- Front end of a 20 W servo motor: it bolts the motor to the customer's plate, holds the front bearing and leads heat into the plate.
- Datum: shaft axis and mounting face, z positive toward the shaft's tip.
- Customer's side: 28 mm square, pilot 20 h7 x 2 mm, two M2.5 screws at radius 16.5, 135° and 315°, entered from behind.
- Motor frame: begins at z -5.5, bore 26 mm; M2.5 threads at radius 16.5, 45° and 225°. Those screws have 4.7 mm washers and stand 2.8 mm high with their heads.
- Bearing: 15 x 5 mm, z -5.5 to -0.5. Its outer ring must slide; a spring and shim need 1.0 mm in front of it.
- Shaft: 6 mm, turning. Coil ends reach z -6.5 near radius 11.
- Load: 61 N radial at the bearing, 26 N forward from the spring.
- 12,000 a year.

Heat has to cross this plate, and its shape is mostly a drafted square with pockets, so it is die cast in aluminium. Pilot, spigot and bearing seat are turned, since they set the shaft's position.

- The 15 mm seat runs 6 mm deep, to z 0.5. That holds the bearing and the 1.0 mm for spring and shim. A 1.5 mm web remains in front, with a 6.6 mm passage for the shaft.
- A 25.98 mm spigot, 1.3 mm long, centres the flange in the frame.
- Two corners are cut back to z -3.5. The frame's screws then end 0.7 mm below the mounting face, with 2 mm of metal under them.
- A ring-shaped pocket behind the plate gives the coil ends 3.7 mm of axial room, where a flat back would leave 1.0 mm. It also leaves an even wall round the bearing.

CAD program (build123d, mm):

```python
"""Flange."""

import math
from build123d import *

SIDE = 28
CORNER_R = 0.8
LEAD_IN = 0.3
FRAME_FRONT = -5.5
FULL_CORNER = 45
RELIEVED_CORNER = 135
PILOT_D, PILOT_H = 20, 2
BOLT_CIRCLE = 33
MOUNT_HOLE_D = 2.9
FLANGE_DRAFT = 1.5
FLANGE_NOTCH_FLOOR = -3.5
FLANGE_NOTCH_WALL = 14.05
FLANGE_NOTCH_DRAFT = 3
FLANGE_SCREW_CLEAR = 2.7
SPIGOT_D, SPIGOT_H = 25.98, 1.3
SHAFT_PASSAGE_D = 6.6
POCKET_IN_R, POCKET_OUT_R, POCKET_FLOOR, POCKET_DRAFT, POCKET_FILLET = 9.2, 11.9, -2.8, 6, 0.8
FRONT_BEARING = (6, 15, 5, 8.9, 11.9)
FRONT_SEAT_END = 0.5


def slope(degrees):
    return math.tan(math.radians(degrees))


def polar(r, degrees):
    return r * math.cos(math.radians(degrees)), r * math.sin(math.radians(degrees))


def opposite(x, y):
    return [(x, y), (-x, -y)]


FLANGE_SCREWS = opposite(*polar(BOLT_CIRCLE / 2, FULL_CORNER))
MOUNT_HOLES = opposite(*polar(BOLT_CIRCLE / 2, RELIEVED_CORNER))


def across(z):
    """The plane across the shaft at z."""
    return Plane.XY.offset(z)


def half_section(points):
    """A closed outline of (radius, z), to be revolved about Z."""
    with BuildSketch(Plane.XZ) as section:
        with BuildLine():
            Polyline(*points, close=True)
        make_face()
    return section.sketch


def flange_skin(front=0.0, rear=FRAME_FRONT):
    """The drafted square plate, with two corners cut back for the heads of its screws."""
    size = 16
    with BuildPart() as skin:
        with BuildSketch(across(rear)):
            RectangleRounded(SIDE, SIDE, CORNER_R)
            offset(amount=(FRAME_FRONT - rear) * slope(FLANGE_DRAFT))
        extrude(amount=front - rear, taper=FLANGE_DRAFT)
        for corner in (FULL_CORNER, FULL_CORNER + 180):
            with BuildSketch(across(FLANGE_NOTCH_FLOOR)):
                with PolarLocations(FLANGE_NOTCH_WALL + size / 2, 1, corner):
                    Rectangle(size, size)
            extrude(amount=front - FLANGE_NOTCH_FLOOR + 1, taper=-FLANGE_NOTCH_DRAFT, mode=Mode.SUBTRACT)
    return skin.part


def flange_pocket():
    """The ring that is cored out behind the flange, in front of the coil ends."""
    mouth = FRAME_FRONT - 2 * SPIGOT_H
    inner, outer = ([r + way * (FRAME_FRONT - z) * slope(POCKET_DRAFT) for z in (mouth, POCKET_FLOOR)] for r, way in ((POCKET_IN_R, -1), (POCKET_OUT_R, 1)))
    with BuildPart() as pocket:
        with BuildSketch(Plane.XZ) as section:
            Polygon((inner[0], mouth), (outer[0], mouth), (outer[1], POCKET_FLOOR), (inner[1], POCKET_FLOOR), align=None)
            fillet(section.vertices().group_by(Axis.Y)[-1], POCKET_FILLET)
        revolve()
    return pocket.part


pilot, spigot, seat, spigot_end = PILOT_D / 2, SPIGOT_D / 2, FRONT_BEARING[1] / 2, FRAME_FRONT - SPIGOT_H
with BuildPart() as flange:
    add(flange_skin())
    revolve(half_section([(0, 0), (pilot, 0), (pilot, PILOT_H - LEAD_IN), (pilot - LEAD_IN, PILOT_H), (0, PILOT_H)]))
    revolve(half_section([(POCKET_OUT_R - 1, FRAME_FRONT), (spigot, FRAME_FRONT), (spigot, spigot_end + LEAD_IN), (spigot - LEAD_IN, spigot_end), (POCKET_OUT_R - 1, spigot_end)]))
    add(flange_pocket(), mode=Mode.SUBTRACT)
    revolve(half_section([(0, FRAME_FRONT), (seat + LEAD_IN, FRAME_FRONT), (seat, FRAME_FRONT + LEAD_IN), (seat, FRONT_SEAT_END),
                          (SHAFT_PASSAGE_D / 2, FRONT_SEAT_END), (SHAFT_PASSAGE_D / 2, PILOT_H), (0, PILOT_H)]), mode=Mode.SUBTRACT)
    with BuildSketch():
        with Locations(*MOUNT_HOLES):
            Circle(MOUNT_HOLE_D / 2)
        with Locations(*FLANGE_SCREWS):
            Circle(FLANGE_SCREW_CLEAR / 2)
    extrude(amount=FRAME_FRONT, mode=Mode.SUBTRACT)

result = flange.part
```
